A robot's elbow gear has to carry a second drum, which holds the forearm, and this piece joins the two. The datum is the elbow axis in the plane of the gear's output face. The output is 70 mm across, reaches forward from that plane and has eight M5 threads on 52 mm, one of them on the line to the drum's axis. The drum's axis is parallel, 125 mm away; its back lies in the same plane, with an 80 mm opening and eight M5 threads on 96 mm, one of them 8.6° anticlockwise from that line, seen from the front.

A 90 mm lip seal runs round the output, its lip 6.5 mm ahead of the plane, and the elbow housing ends 1 mm ahead of it. Inside the drum a circuit board's three M3 spacers start 5 mm behind the plane, at (−27.7, 13), (−25.2, −18.5) and (30.6, −1.4) mm from the drum's axis, x pointing away from the elbow. Two clips hold cables behind, at (−84.5, −4.1) and (−10.8, 3.6) mm. Torque peaks at 120 N m. Make 200 a year.

Both joints lie in one plane, so a flat plate with two raised rings is enough. It is milled from 6061-T6 plate; a casting would need the same faces machined.

The plate is 15 mm thick, with ends of 55 and 58 mm radius and a waist at least 60 mm wide. At the peak the waist sees 120,000 / (15 × 60² / 6) = 13 MPa. Its thickness also sinks the M5 heads, with 4.5 mm of metal under each.

- The ring at the elbow fits round the 70 mm output and is 8 mm high. Its outside is 89.3 mm, for a bonded steel sleeve that gives the seal a hard 90 mm track.
- The ring at the drum is a 79.96 mm pilot, 4 mm high, that centres the drum in its opening.
- Inside it a 5 mm pocket sets the board's height and leaves 10 mm for the spacers' threads.

Two M4 threads take the cable clips. The waist blends into the ends with 20 mm radii.

CAD program (build123d, mm):

```python
"""Bridge. The origin is on the elbow axis, 49 mm ahead of the output's face; x points to the drum's axis, z forward."""

import math
from types import SimpleNamespace as Size
from build123d import *

PLAY = 0.04             # off the shaft at a pilot
BOND = 0.1              # off the shaft at a bonded seat
SKIN = 0.3              # wall of the hard, ground wear sleeves that the lip seals run on
LEAD_IN = -0.5          # in a half section a negative corner is a chamfer, a positive one a radius
PITCH = {2: 0.4, 2.5: 0.45, 3: 0.5, 4: 0.7, 5: 0.8, 6: 1, 8: 1.25, 10: 1.5, 16: 1.5}
CLEARANCE = {2: 2.4, 2.5: 2.9, 3: 3.4, 4: 4.5, 5: 5.5, 6: 6.6, 8: 9}
COUNTERBORE = {2: 4.2, 2.5: 5, 3: 6.2, 4: 8.2, 5: 10.2, 6: 11, 8: 14.5}
SHOULDER_AT = (-106, 336)
UPPER_ARM = Size(long=584, aside=7, angle=45.7)
ELBOW_LINK = Size(long=125, angle=114)
FOREARM = Size(long=480, angle=190.1)
UPPER_DRUM = Size(face=56, back=-49, web=10, opening=80, neck=76, neck_wall=12, bore=49, entry=196, entry_z=(30, 16), slot=14, seams=(-130,),
                  rows=((5, 59, 46), (35, 57, 46), (58, 51, 45), (78.5, 41, 40)))  # along, half high, half wide
BRIDGE = Size(t=15, low_r=55, high_r=58, waist=60, blend=20, boss=90, boss_h=8, pilot_h=4, pocket=5)
ELBOW_BOARD = Size(r=38, edge=13, t=1.6, lift=40, screws=((6, 30), (-24, 20), (6, -30)), trunk=(-26, -5), outlets=((6, -16), (6, 0), (-7, 13)))  # plugs for J4, J5 and the wrist
J3_REDUCER = Size(d=86, long=26, flange=(107, -22, -12), out=70, out_long=9, race=60, input=24, hollow=0, ratio=160)


def spin(angle):
    return Rot(0, 0, angle)


FLIP = Rot(180, 0, 0)
WORLD = Location()
SIDE = Rot(90, 0, 0)
J2_AT = SIDE * Pos(*SHOULDER_AT)
ARM = J2_AT * spin(UPPER_ARM.angle)
J3_AT = ARM * Pos(UPPER_ARM.long, UPPER_ARM.aside)
LINK = J3_AT * spin(ELBOW_LINK.angle - UPPER_ARM.angle)
FORE = LINK * Pos(ELBOW_LINK.long, 0) * spin(FOREARM.angle - ELBOW_LINK.angle)
ELBOW_BOARD_AT = FORE * Pos(0, 0, UPPER_DRUM.back - BRIDGE.pocket + ELBOW_BOARD.lift)
CLIPS = [FORE * Pos(x, y, UPPER_DRUM.back - BRIDGE.t) * spin(way) * FLIP for x, y, way in ((-18, 72, 215), (-2, 22, 15))]


def circle_of(pcd, count, z=0, first=0, facing=WORLD):
    return [spin(first + 360 * k / count) * Pos(pcd / 2, 0, z) * facing for k in range(count)]


def screws(d, long, grip, frames, places, head="cap"):
    """A set of screws that clamp grip millimetres, at places in one frame or in several."""
    frames = frames if isinstance(frames, list) else [frames]
    return Size(d=d, long=long, grip=grip, head=head, first=[frames[0] * p for p in places], places=[f * p for f in frames for p in places])


J3_OUTPUT_SCREWS = screws(5, 12, 4.5, LINK, circle_of(52, 8, UPPER_DRUM.back - 4.5, 0, FLIP))
BRIDGE_SCREWS = screws(5, 14, 4.5, FORE, circle_of(96, 8, UPPER_DRUM.back - 4.5, 22.5, FLIP))
ELBOW_SPACERS = screws(3, 6, 0, ELBOW_BOARD_AT, [Pos(*p, -ELBOW_BOARD.lift) for p in ELBOW_BOARD.screws], "spacer")
CLIP_SCREWS = screws(4, 10, 2, WORLD, [clip * Pos(0, 11, 2) for clip in CLIPS], "button")


def outline(points, plane=Plane.XY):
    """A sketch through (u, v) points; a third number is that corner's radius, or its chamfer if negative."""
    if sum(a[0] * b[1] - a[1] * b[0] for a, b in zip(points, [*points[1:], points[0]])) < 0:
        points = points[::-1]
    corner_points, path = [Vector(p[:2]) for p in points], []
    for k, point in enumerate(points):
        here, size = corner_points[k], point[2] if len(point) > 2 else 0
        back, on = ((corner_points[(k + step) % len(points)] - here).normalized() for step in (-1, 1))
        half = math.radians(back.get_angle(on)) / 2
        setback = size / math.tan(half) if size > 0 else -size
        crown = here + (back + on).normalized() * (size / math.sin(half) - size) if size > 0 else None
        path.append((here + back * setback, crown, here + on * setback))
    edges = []
    for (start, crown, end), following in zip(path, path[1:] + path[:1]):
        if start != end:
            edges.append(Edge.make_line(start, end) if crown is None else Edge.make_three_point_arc(start, crown, end))
        if end != following[0]:
            edges.append(Edge.make_line(end, following[0]))
    return plane * Face(Wire(edges))


def turn(points, at=WORLD, mode=Mode.ADD):
    """Revolves a half section of (diameter, z) points about the z of at."""
    revolve(at * outline([(p[0] / 2, *p[1:]) for p in points], Plane.XZ), Plane(at).location.z_axis, mode=mode)


def round_bar(d, z0, z1, places=(WORLD,), mode=Mode.ADD):
    with Locations(*[p * Pos(0, 0, (z0 + z1) / 2) for p in places]):
        Cylinder(d / 2, abs(z1 - z0), mode=mode)


def bore(d, z0, z1, places=(WORLD,)):
    round_bar(d, z0, z1, places, Mode.SUBTRACT)


def inside(frame, places):
    return [frame.inverse() * p for p in places]


def clearance(s, frame, sunk=0, past=0.0):
    """Clearance holes for a set of screws, with counterbores that reach sunk above their heads' seats."""
    places = inside(frame, s.first)
    bore(CLEARANCE[s.d], -s.grip - past, 0, places)
    if sunk:
        bore(COUNTERBORE[s.d] + (s.head == "button" and s.d == 6), 0, sunk, places)


def tapped(s, frame, through=0, before=0.0):
    """Tapped holes for a set of screws: blind, with the tap drill going on, or through a wall so thick."""
    places, pitch = inside(frame, s.first), PITCH[s.d]
    end = s.grip + through if through else s.long + 1.5 * pitch
    bore(s.d, -end, before - s.grip, places)
    if not through:
        bore(round(s.d - pitch + 0.04, 1) if s.d > 3 else s.d - pitch, -end - 2 * pitch, -end, places)


def under_sleeve(d, fit=-BOND):
    return d - 2 * SKIN + fit


b, face, upper = BRIDGE, UPPER_DRUM.back, Pos(ELBOW_LINK.long, 0)
with BuildPart() as bridge:
    with BuildSketch(Plane.XY.offset(face)) as plan:
        Circle(b.low_r)
        Rectangle(ELBOW_LINK.long, b.waist, align=(Align.MIN, Align.CENTER))
        with Locations(upper):
            Circle(b.high_r)
        fillet(plan.vertices().filter_by(lambda v: abs(v.Y) > 1), b.blend)
    extrude(amount=-b.t)
    fillet(bridge.edges().group_by(Axis.Z)[0], 3)
    turn([(J3_REDUCER.out, face), (under_sleeve(b.boss), face), (under_sleeve(b.boss), face + b.boss_h, LEAD_IN), (J3_REDUCER.out, face + b.boss_h, LEAD_IN)])
    turn([(0, face), (UPPER_DRUM.opening - PLAY, face), (UPPER_DRUM.opening - PLAY, face + b.pilot_h, LEAD_IN), (0, face + b.pilot_h)], upper)
    bore(UPPER_DRUM.opening - 8, face - b.pocket, face + b.pilot_h, [upper])
    tapped(ELBOW_SPACERS, LINK, through=b.t - b.pocket)
    clearance(J3_OUTPUT_SCREWS, LINK, sunk=b.t)
    clearance(BRIDGE_SCREWS, LINK, sunk=b.t)
    tapped(CLIP_SCREWS, LINK, through=b.t)

result = bridge.part
```
